- Mounts the reducer that drives a robot carriage along a rack, and keeps its pinion at the right depth in the teeth even after the drive has been removed.
- Datum: the pinion's axis, on the top face of the carriage, a 25 mm steel plate with a 118 mm hole round the axis. It may be drilled, tapped and reamed where needed.
- Reducer: flange 140 mm square and 14 mm thick, spigot 110 mm across and 15 mm long, four M10 × 30 screws on a 165 mm circle at 45°.
- The pinion's teeth are centred 72 mm below the carriage's top face. Force along the rack peaks at 8 kN, torque at 340 Nm.
- Free width on the carriage: 92 mm to one side of the axis, 104 mm to the other.
- 40 a year, in an oily workshop.

What matters here is position: the reducer's spigot must sit square and return to the same place. I mill the plate from S235 in two set-ups and bore it 110.06 mm for the spigot.

It is 18 mm thick. The 15 mm spigot ends inside it, and the M10 screws, which reach 30 − 14 = 16 mm below the flange, stay within their threads.

The plate is 148 mm wide, just over the flange, and fits between its neighbours. It is 230 mm long, so that four M12 screws can stand at ±98 mm, outside the flange, and be reached with the reducer in place.

Their 14 mm holes leave play, so they don't locate anything. Two 8 mm dowels do that, in reamed holes at opposite corners, 202 mm apart. That long base keeps the angle true, and the drive goes back into the same mesh.

The model, in CadQuery:

```python
"""Drive plate."""

import cadquery as cq

TRACK_DOWEL = (8, 40)
DOWEL_PLAY = 0.03
PILOT_PLAY = 0.06
LEAD_IN = 0.5
DRIVE_PLATE, DRIVE_PLATE_HIGH, DRIVE_PLATE_SCREWS = (148, 230), 18, (110, 196)
GEARBOX_SPIGOT = 110
GEARBOX_SCREWS = 165
DRIVE_PINS = [(62, -80), (-62, 80)]  # they keep the mesh

plate = (
    cq.Workplane("XY")
    .box(*DRIVE_PLATE, DRIVE_PLATE_HIGH, centered=(True, True, False))
    .edges("|Z")
    .fillet(8)
)

# A bore into the face, with its lead-in.
plate = (
    plate.faces(">Z")
    .workplane()
    .hole(GEARBOX_SPIGOT + PILOT_PLAY)
    .faces(">Z")
    .edges(cq.selectors.RadiusNthSelector(-1))
    .chamfer(LEAD_IN)
)

plate = (
    plate.faces(">Z")
    .workplane()
    .polarArray(GEARBOX_SCREWS / 2, 45, 360, 4)
    .hole(10)
    .faces(">Z")
    .workplane()
    .rarray(*DRIVE_PLATE_SCREWS, 2, 2)
    .hole(14)
    .faces(">Z")
    .workplane()
    .pushPoints(DRIVE_PINS)
    .hole(TRACK_DOWEL[0] + DOWEL_PLAY)
)

result = plate
```
